Design the shaft of a 3,000 rpm servo motor, 20,000 a year. Stations count backward from the mounting face.

- Output: 22 h6, tip at -55, key 8 x 7 x 36 from the tip, M6 thread in the end.
- Oil seal for 30 mm, at -5.7 to 1.3.
- Bearing 30 x 62 x 16 at 3.5 to 19.5, fixed both ways. Bearing 20 x 47 x 14 at 150 to 164.
- Rotor core with end plates, bore 36, at 24.5 to 89.5. The core has a tab 3.9 wide and 2 high in its bore.
- Brake hub, bore 25, at 114 to 134, with an 8 mm key; 12 N m.
- Encoder hub, bore 9 and 12 deep, from 171, drawn on by a central M4 screw.

Loads are 980 N sideways at -37, 392 N endwise either way and 24.9 N m peak. Everything behind the front bearing goes on from the rear.

The order of fitting sets the form: diameters fall from a collar of 39, behind the front bearing, toward both ends. The steps are 36.04, 30, 25, 20, 15 and 9 to the rear, and 30 and 22 to the front. Each part slides over smaller seats and stops at a shoulder, or in the encoder hub's case on the shaft's end.

The highest bending is at the 22 shoulder, station -7.5: 980 x 29.5 / 1,045 = 28 MPa, with 12 MPa of torsion at peak. C45 carries that easily, and a 1.5 fillet eases the step. C45 also takes induction hardening where the seal runs.

The shaft is turned between centres, and the seats are ground on the same centres so that they run true. So the countersink in the M6 end is 60 degrees, like the one at the rear: in a 90 degree countersink, a 60 degree centre would bear only on the edge at the thread's mouth. It is 10.5 wide at the face and meets the 6 mm thread 3.9 deep, which leaves 18 mm of thread. The core seat is 0.04 over its bore for a shrink fit, with a 4 mm keyway for the tab. Bearing seats are 0.01 over.

Circlip grooves hold the front bearing against the collar and the brake hub against its shoulder. The three keyways face the same way.

The model, in build123d:

```python
"""Shaft."""

import math
from build123d import *

THREADS = {2.5: (0.45, 2.05), 3: (0.5, 2.5), 4: (0.7, 3.3), 5: (0.8, 4.2), 6: (1.0, 5.0)}
DRILL_POINT = 140
LEAD_IN = 0.5
FLANGE_T = 12
FRONT_BEARING = (30, 62, 16)
FRONT_BEARING_AT = 3.5
FRONT_BEARING_END = FRONT_BEARING_AT + FRONT_BEARING[2]
REAR_BEARING = (20, 47, 14)
REAR_BEARING_AT = 150
REAR_BEARING_END = REAR_BEARING_AT + REAR_BEARING[2]
WAVE_GAP = 2
HOUSING_L = 92
HOUSING_END = FLANGE_T + HOUSING_L
REAR_SEAT_END = REAR_BEARING_END + WAVE_GAP - HOUSING_END
REAR_HUB_END = REAR_SEAT_END + 3
BRAKE_AT = 114
BRAKE_HUB = (25, 36, 20)
ENCODER_AT = HOUSING_END + REAR_HUB_END + 2
ENCODER_HUB = (9, 16, 15)
CORE_AT = 27
CORE_L = 60
CORE_END = CORE_AT + CORE_L
ROTOR_BORE = 36
BALANCE_PLATE = (75, 2.5)  # not magnetic, so that it takes no flux from the magnets' ends
SHAFT_TIP = -55
SHAFT_D = 22
SHAFT_SHOULDER = -7.5
SHAFT_CHAMFER = 0.4
SHAFT_FILLET = 1.5
KEY = (8, 7, 36)
KEYWAY_DEPTH = 4
KEYWAY_W = KEY[0] - 0.02
END_THREAD = (22, 26)  # depth of thread and drill
END_SINK = 10.5  # the 60 degree centre in the tip
SEAL_TRACK_D = 29.96
FRONT_CLIP = (28.6, 1.5, 1.6)  # DIN 471: groove, thickness, groove width
BRAKE_CLIP = (23.9, 1.2, 1.3)  # DIN 471
K5 = 0.01  # bearing seats
COLLAR_D = 39
COLLAR_END = CORE_AT - BALANCE_PLATE[1]
CORE_SEAT_D = ROTOR_BORE + 0.04  # stacks and plates go on at 180 C, under a press
CORE_SEAT_END = CORE_END + BALANCE_PLATE[1] + 1.5
CORE_KEYWAY = (4, 2.3)
NECK_D = 30
BRAKE_SEAT_D = BRAKE_HUB[0] - 0.02
BRAKE_HUB_END = BRAKE_AT + BRAKE_HUB[2]
STUB_NECK_D = 15
STUB_D = ENCODER_HUB[0] - 0.02
STUB_AT = ENCODER_AT - 1
SHAFT_END = ENCODER_AT + 12
STUB_THREAD = (11, 14)
STUB_SINK = 5  # the 60 degree centre


def tan(degrees):
    return math.tan(math.radians(degrees))


def half_section(points):
    """Half of a round piece's section, from (radius, z) corners."""
    with BuildSketch(Plane.XZ) as section:
        with BuildLine():
            Polyline(*points, close=True)
        make_face()
    return section.sketch


def turned(points):
    with BuildPart() as body:
        revolve(half_section(points), Axis.Z)
    return body.part


def drilled(diameter, depth, thread=None):
    """A blind hole down from z = 0 with the drill's point; thread: its diameter and depth."""
    r = diameter / 2
    mouth = [(thread[0] / 2, 0), (thread[0] / 2, -thread[1]), (r, -thread[1])] if thread else [(r, 0)]
    return turned([(0, 0), *mouth, (r, -depth), (0, -depth - r / tan(DRILL_POINT / 2))])


def tapped(size, depths):
    return drilled(THREADS[size][1], depths[1], (size, depths[0]))


def facing_front(points, z):
    """Places for holes that enter a face which looks toward the shaft end."""
    return [Location((x, y, z), (180, 0, 0)) for x, y in points]


def shaft_steps():
    """The shaft's diameters from the tip back: diameter, from, to, chamfer at its free edge."""
    return [(SHAFT_D - 0.01, SHAFT_TIP, SHAFT_SHOULDER, SHAFT_CHAMFER),
            (SEAL_TRACK_D, SHAFT_SHOULDER, FRONT_BEARING_AT - FRONT_CLIP[2] / 2, 0.8),
            (FRONT_BEARING[0] + K5, FRONT_BEARING_AT - FRONT_CLIP[2] / 2, FRONT_BEARING_END, 0),
            (COLLAR_D, FRONT_BEARING_END, COLLAR_END, 0),
            (CORE_SEAT_D, COLLAR_END, CORE_SEAT_END, 1),
            (NECK_D, CORE_SEAT_END, BRAKE_AT, LEAD_IN),
            (BRAKE_SEAT_D, BRAKE_AT, REAR_BEARING_AT, 0.3),
            (REAR_BEARING[0] + K5, REAR_BEARING_AT, REAR_BEARING_END + 1, 0.8),
            (STUB_NECK_D, REAR_BEARING_END + 1, STUB_AT, LEAD_IN),
            (STUB_D, STUB_AT, SHAFT_END, LEAD_IN)]


def shaft_profile():
    points = []
    for diameter, start, end, edge in shaft_steps():
        r = diameter / 2
        if start < FRONT_BEARING_END:
            points += [(r - edge, start)] * bool(edge) + [(r, start + edge), (r, end)]
        else:
            points += [(r, start), (r, end - edge)] + [(r - edge, end)] * bool(edge)
    return points


CLIP_GROOVES = ((FRONT_CLIP[0], FRONT_BEARING_AT - FRONT_CLIP[2], FRONT_CLIP[2]), (BRAKE_CLIP[0], BRAKE_HUB_END, BRAKE_CLIP[2]))
KEYWAYS = ((KEYWAY_W, SHAFT_D / 2 - KEYWAY_DEPTH, SHAFT_TIP - KEY[0], SHAFT_TIP + KEY[2] - KEY[0] / 2),
           (CORE_KEYWAY[0], ROTOR_BORE / 2 - CORE_KEYWAY[1], CORE_AT, CORE_SEAT_END + CORE_KEYWAY[0]),
           (KEYWAY_W, BRAKE_HUB[0] / 2 - KEYWAY_DEPTH, BRAKE_AT + 0.5 + KEY[0] / 2, BRAKE_HUB_END - 1.5 - KEY[0] / 2))

with BuildPart() as shaft:
    revolve(half_section([(0, SHAFT_TIP), *shaft_profile(), (0, SHAFT_END)]), Axis.Z)
    fillet(shaft.edges().filter_by(GeomType.CIRCLE).filter_by_position(Axis.Z, SHAFT_SHOULDER - 0.1, SHAFT_SHOULDER + 0.1).sort_by(SortBy.RADIUS)[0], SHAFT_FILLET)
    for diameter, start, width in CLIP_GROOVES:
        revolve(half_section([(diameter / 2, start), (COLLAR_D, start), (COLLAR_D, start + width), (diameter / 2, start + width)]), Axis.Z, mode=Mode.SUBTRACT)
    for width, floor, start, end in KEYWAYS:
        with BuildSketch(Plane.XZ.offset(-floor)):
            with Locations((0, (start + end) / 2)):
                SlotCenterToCenter(end - start, width, rotation=90)
        extrude(amount=-KEYWAY_DEPTH - 1, mode=Mode.SUBTRACT)
    with Locations(*facing_front([(0, 0)], SHAFT_TIP)):
        add(tapped(6, END_THREAD), mode=Mode.SUBTRACT)
        Cone(0, END_SINK / 2, END_SINK / 2 / tan(30), align=(Align.CENTER, Align.CENTER, Align.MAX), mode=Mode.SUBTRACT)
    with Locations((0, 0, SHAFT_END)):
        add(tapped(4, STUB_THREAD), mode=Mode.SUBTRACT)
        Cone(0, STUB_SINK / 2, STUB_SINK / 2 / tan(30), align=(Align.CENTER, Align.CENTER, Align.MAX), mode=Mode.SUBTRACT)

result = shaft.part
```
